We need a tray at the tail of the field rover for the radio stop's receiver, two a year.

Datum is the midpoint between two upright stubs, x forward, y left. The stubs are 30 x 30 bars with an M8 thread in their tops, at y = ±65, all level. The receiver is 66 wide, 240 long and 62 high, weighs 0.5 kg, and sits with its centre at x = -14, y = 17 on hook-and-loop pads 5 mm thick.

A plug and cable leave its left end, 31 mm above its base. The plug is 30 mm across up to y = 177 and 22 mm across at its tip, which reaches y = 195. A button on the right end must stay within reach.

The rover bumps over rough ground, up to three times the weight. If the pads let go, the receiver mustn't slide off the back or toward its cable.

The load is only 0.5 × 9.81 × 3 = 15 N, so stiffness and retention decide the shape. The tray is 2 mm 5052-H32 sheet, cut by laser and bent twice with an inside radius of 2 mm.

It covers 80 x 320 mm. The rear edge and the left end are turned up, each 5 mm clear of the receiver or its plug. The rear one stops the receiver after 5 mm and stiffens the length. The left one keeps it from sliding off the end, and is lower so that it doesn't catch the plug. The underside of the plug's 30 mm part is only 23 mm above the tray's, so it would strike an edge of 26 mm after 23 mm and take the blow. The left edge is therefore 16 mm high over all. The whole plug passes over it with 7 mm to spare, enough even if the receiver drops off its 5 mm pads, and the receiver's case stops against it after 63 mm. The right end stays open for the button, the front for lifting the receiver out.

The rear edge is 26 mm high over all. The underside of the plug's tip is 27 mm above the tray's underside, so the cable passes over the left edge without a notch. Both flanges end short of the corner, which leaves the bends free.

Two 9 mm holes take M8 button screws into the stubs. Their heads are 4.4 mm high and fit under the receiver, which stands on 5 mm pads.

The part in CadQuery (millimetres):

```python
"""Radio tray. Its rear edge and its left end are turned up.

The origin is the middle of its outline, on the underside; the midpoint between the stubs lies at x = 14, y = -42."""

import math

import cadquery as cq

BAR = 30
HALF_BAR = BAR / 2
CLEAR = {3: 3.4, 4: 4.5, 5: 5.5, 6: 6.6, 8: 9}  # ISO 273, medium
SHEET = 2
DECK_L = 1200
END_X = DECK_L / 2 + HALF_BAR
TRAY = (80, 320)
TRAY_EDGE = 26
TRAY_LEFT_EDGE = 16  # lets the receiver's plug pass over, and stops its case
TRAY_AT = (-629, -155)
TRAY_STUBS_Y = (-262, -132)
X, Y, Z = cq.Vector(1, 0, 0), cq.Vector(0, 1, 0), cq.Vector(0, 0, 1)


def flange(edge, out, up, reach, t):
    """Section of a square bend (inside radius t) and its flange. It leaves the flat at edge, on the inner face."""
    mid = math.sqrt(2) * t
    return (
        cq.Workplane(cq.Plane(origin=edge, xDir=out, normal=out.cross(up)))
        .moveTo(t, reach - t)
        .lineTo(t, t)
        .tangentArcPoint((0, 0), relative=False)
        .lineTo(0, -t)
        .threePointArc((mid, t - mid), (2 * t, t))
        .lineTo(2 * t, reach - t)
        .close()
    )


rear, left = 2 * SHEET - TRAY[0] / 2, TRAY[1] / 2 - 2 * SHEET
tray = (
    cq.Workplane("XY", origin=(rear, -TRAY[1] / 2, 0))
    .box(TRAY[0] - 2 * SHEET, TRAY[1] - 2 * SHEET, SHEET, centered=False)
    .union(flange((rear, -2 * SHEET, SHEET), -X, Z, TRAY_EDGE, SHEET).extrude(left, both=True))
    .union(flange((2 * SHEET, left, SHEET), Y, Z, TRAY_LEFT_EDGE, SHEET).extrude(-rear, both=True))
    .copyWorkplane(cq.Workplane("XY", origin=(0, 0, SHEET)))
    .pushPoints([(-END_X - TRAY_AT[0], y - TRAY_AT[1]) for y in TRAY_STUBS_Y])
    .hole(CLEAR[8])
)

result = tray
```
